This piece closes the greased gearbox of a floor robot and keeps its shafts and motor in line. Measured from the drive shaft's axis and the case's top face, the case is open over x ±15.7 and y −15.1 to 41.6 with R6.1 corners and 1.2 mm walls, and has posts for 2.2 mm tapping screws at (0, −18) and (0, 44.5); 2 mm steel shafts turn at 314 rpm at (0, 0) and (10.3, −6.2), the second held by this piece alone, and both carry 13 mm gears whose undersides run 1.7 above the face. Inside the case the first also carries a 26.7 mm gear, its top 6.8 below the face, and the second ends over that gear in a head 3.6 across and 0.8 thick. A fixed 2 mm pin at (0, 15.45) ends 1 above the face and carries a 26.7 mm gear whose top is 1.8 below it, while the motor, a 20 × 15 can at (0, 30.9), has its top 7 below and its shaft end 2.5 above; gear forces reach 5 N at stall, and we build 100,000 a year.

Two steel shafts turn in this piece, so I mould it in acetal and let plain 2.1 mm bores be the bearings. That saves separate bushes.

The plate is 1.5 mm thick, which leaves 0.2 under the gears above. The drive shaft's bearing is 2.8 long, because the pin's large gear passes just beneath it. The other shaft has no second support, so its boss reaches 4.5 mm into the case and gives it a bearing 6 long. A blind hole takes the top 2.5 mm of the pin.

A collar reaches 2.2 mm down over the motor can with 0.06 to 0.07 of clearance a side and keeps its pinion in mesh. It is open toward the gears. Two posts bear on the can and hold it down. A lip 1.2 deep centres the cover in the case, and two screws close it.

CAD program (FreeCAD, mm):

```python
"""Gearbox cover. x and y start at the drive shaft's axis, z at the floor: the case's top face lies at z = 42.5."""

import math
import FreeCAD as App
import Part
from FreeCAD import Vector

INNER_WALL = 1.5
DRAFT = 1
RIB_DRAFT = 0.6
INNER_COVE = 0.8
THIN_COVE = 0.7
RIB_COVE = 0.4
SMALL_CLEAR = 2.5
SMALL_BOSS = 4.6
SHAFT_D = 2
GEAR_PLAY = 0.1
END_PLAY = 0.2
GEAR_BORE = SHAFT_D + GEAR_PLAY
MODULE = 0.5
PINION_TEETH, WHEEL_TEETH, TAKEOFF_TEETH = 10, 52, 24
STAGE = MODULE * (PINION_TEETH + WHEEL_TEETH) / 2 - GEAR_PLAY / 2  # set close, as the teeth push the gears apart in their bearings
TURRET_X = 74
CASE_BOSS_Z = 31
CASE_TOP = 42.5
COVER_TOP = 44
CASE_HALF, CASE_Y0, CASE_Y1, CASE_CORNER = 15.6, -15, 41.5, 6  # inside
CASE_SCREWS = [(0, CASE_Y0 - 3), (0, CASE_Y1 + 3)]
GEAR_W = 3
CLUSTER_PINION_L = 6.5
GEAR_PIN_L = 16
GEAR_PIN_Z = 27.5
GEAR_Z = CASE_BOSS_Z + END_PLAY
MOTOR_D = 20
MOTOR_FLATS = 15
MOTOR_Z = 35.5
CAN_EDGE = 0.8  # the radius of a motor's deep-drawn can
MOTOR_Y = 2 * STAGE
TAKEOFF_BOSS_Z = 38
BRUSH_X = 43
BRUSH_Y = 63.5


def polar(r, angle, about=(0, 0)):
    return (about[0] + r * math.cos(math.radians(angle)), about[1] + r * math.sin(math.radians(angle)))


def lean(height, angle=DRAFT):
    return abs(height) * math.tan(math.radians(angle))


SIDES = (1, -1)
ORIGIN = [(0, 0)]
BELT_SPAN, BELT_AT = math.hypot(TURRET_X - BRUSH_X, BRUSH_Y), math.degrees(math.atan2(BRUSH_Y, BRUSH_X - TURRET_X))
TAKEOFF_AT = math.degrees(math.acos(MODULE * TAKEOFF_TEETH / 2 / BELT_SPAN)) - BELT_AT
TAKEOFF = polar(MODULE * TAKEOFF_TEETH, TAKEOFF_AT)


def outline(arcs, z):
    """A closed wire at the height z: counterclockwise arcs (centre, radius, start, end), joined by lines."""
    edges = []
    for i, (about, r, start, end) in enumerate(arcs):
        next_about, next_r, next_start, _ = arcs[(i + 1) % len(arcs)]
        p = Vector(*polar(r, end, about), z)
        q = Vector(*polar(next_r, next_start, next_about), z)
        edges.append(Part.makeCircle(r, Vector(*about, z), Vector(0, 0, 1), start, end))
        if p.distanceToPoint(q) > 0.001:
            edges.append(Part.makeLine(p, q))
    return Part.Wire(edges)


def case_outline(grow, z):
    x, y0, y1 = CASE_HALF - CASE_CORNER, CASE_Y0 + CASE_CORNER, CASE_Y1 - CASE_CORNER
    r = CASE_CORNER + grow
    return outline([((x, y1), r, 0, 90), ((-x, y1), r, 90, 180), ((-x, y0), r, 180, 270), ((x, y0), r, 270, 360)], z)


def motor_outline(grow, z):
    centre = (0, MOTOR_Y)
    reach = MOTOR_D / 2 - CAN_EDGE
    at = math.degrees(math.asin((MOTOR_FLATS / 2 - CAN_EDGE) / reach))
    side, corner = MOTOR_D / 2 + grow, CAN_EDGE + grow
    return outline([
        (centre, side, -at, at),
        (polar(reach, at, centre), corner, at, 90),
        (polar(reach, 180 - at, centre), corner, 90, 180 - at),
        (centre, side, 180 - at, 180 + at),
        (polar(reach, 180 + at, centre), corner, 180 + at, 270),
        (polar(reach, -at, centre), corner, 270, 360 - at),
    ], z)


def level(shape, z):
    """The edges that lie level at the height z."""
    return [e for e in shape.Edges if all(abs(v.Z - z) < 0.001 for v in e.Vertexes)]


def blend(shape, spots, heights, radius):
    """Rounds the corners in which the bosses at the spots meet the piece."""
    edges = [e for z in heights for e in level(shape, z)
             if any(all(math.hypot(v.X - x, v.Y - y) < SMALL_BOSS / 2 + 0.1 for v in e.Vertexes) for x, y in spots)]
    return shape.makeFillet(radius, edges)


def drafted(profile, grow, root, tip, angle=RIB_DRAFT):
    """A solid from the height root to the height tip, toward which it narrows by the draft angle."""
    return Part.makeLoft([profile(grow, root), profile(grow - lean(tip - root, angle), tip)], True, True)


def bosses(spots, root, tip, d, angle=RIB_DRAFT):
    """Drafted round bosses that hang from root, d across at their tips."""
    return [Part.makeCone(d / 2, d / 2 + lean(tip - root, angle), root - tip, Vector(x, y, tip)) for x, y in spots]


def rounds(spots, z0, z1, d):
    return [Part.makeCylinder(d / 2, z1 - z0, Vector(x, y, z0)) for x, y in spots]


mouth = MOTOR_Z - 2.2
collar = drafted(motor_outline, INNER_WALL, CASE_TOP + 0.5, mouth)
can = drafted(motor_outline, 0.08, mouth - 0.1, CASE_TOP)
can = can.makeFillet(THIN_COVE, level(can, CASE_TOP))
collar = collar.cut(can)
collar = collar.cut(drafted(motor_outline, 0.5, mouth - 0.1, mouth + 0.7, 30))
# the collar is open toward the gears
front, back = MOTOR_Y - 3.5, MOTOR_Y + 16.5
top, bottom = CASE_TOP + 1, mouth - 1
keep = Part.Face(Part.makePolygon([
    Vector(-20, front, top),
    Vector(-20, back, top),
    Vector(-20, back, bottom),
    Vector(-20, front + lean(top - bottom), bottom),
    Vector(-20, front, top),
])).extrude(Vector(40, 0, 0))
collar = collar.common(keep)

# a lip that enters the case; it is open behind the motor's collar
cover = drafted(case_outline, 0, CASE_TOP + 0.5, CASE_TOP - 1.2, DRAFT)
cover = cover.cut(Part.Face(case_outline(-1.1, CASE_TOP - 2)).extrude(Vector(0, 0, 3)))
cover = cover.cut(Part.makeBox(MOTOR_D - 1, 4, 3, Vector(-(MOTOR_D - 1) / 2, CASE_Y1 - 2, CASE_TOP - 2)))
plate = Part.Face(case_outline(INNER_WALL, CASE_TOP)).extrude(Vector(0, 0, COVER_TOP - CASE_TOP))
plate = plate.multiFuse(rounds(CASE_SCREWS, CASE_TOP, COVER_TOP, 6.4)).removeSplitter()
cover = cover.fuse(plate).removeSplitter()

# bearings of the drive shaft, the take-off shaft and the gear pin
cover = cover.multiFuse(bosses(ORIGIN, CASE_TOP + 0.5, CASE_TOP - 1.3, SMALL_BOSS)).removeSplitter()
cover = blend(cover, ORIGIN, [CASE_TOP], INNER_COVE)
cover = cover.multiFuse(bosses([TAKEOFF], CASE_TOP + 0.5, TAKEOFF_BOSS_Z, SMALL_BOSS)).removeSplitter()
cover = blend(cover, [TAKEOFF], [CASE_TOP], INNER_COVE)
cover = cover.cut(rounds([(0, 0), TAKEOFF], TAKEOFF_BOSS_Z, COVER_TOP, GEAR_BORE))
gear_pin = [(0, STAGE)]
cover = cover.multiFuse(rounds(gear_pin, GEAR_Z + CLUSTER_PINION_L + GEAR_W + 0.3, COVER_TOP + 0.8, SMALL_BOSS)).removeSplitter()
cover = blend(cover, gear_pin, [CASE_TOP, COVER_TOP], THIN_COVE)
cover = cover.cut(rounds(gear_pin, CASE_BOSS_Z, GEAR_PIN_Z + GEAR_PIN_L + 0.3, GEAR_BORE))

# a collar keeps the motor's pinion in mesh, and two posts hold the motor down
cover = cover.fuse(collar).removeSplitter()
foot = motor_outline(INNER_WALL - lean(0.5, RIB_DRAFT), CASE_TOP)
cover = cover.makeFillet(THIN_COVE, [
    e for e in level(cover, CASE_TOP)
    if Part.Vertex(e.valueAt((e.FirstParameter + e.LastParameter) / 2)).distToShape(foot)[0] < 0.005
])
posts = [(s * 7.5, MOTOR_Y) for s in SIDES]
cover = cover.multiFuse(bosses(posts, CASE_TOP + 0.5, MOTOR_Z, 2.6, DRAFT)).removeSplitter()
cover = blend(cover, posts, [CASE_TOP], RIB_COVE)
cover = cover.cut(rounds([(0, MOTOR_Y)], CASE_TOP, COVER_TOP, SHAFT_D + 1.2))
cover = cover.cut(rounds(CASE_SCREWS, CASE_TOP, COVER_TOP, SMALL_CLEAR))

result = cover
Part.show(result)
```
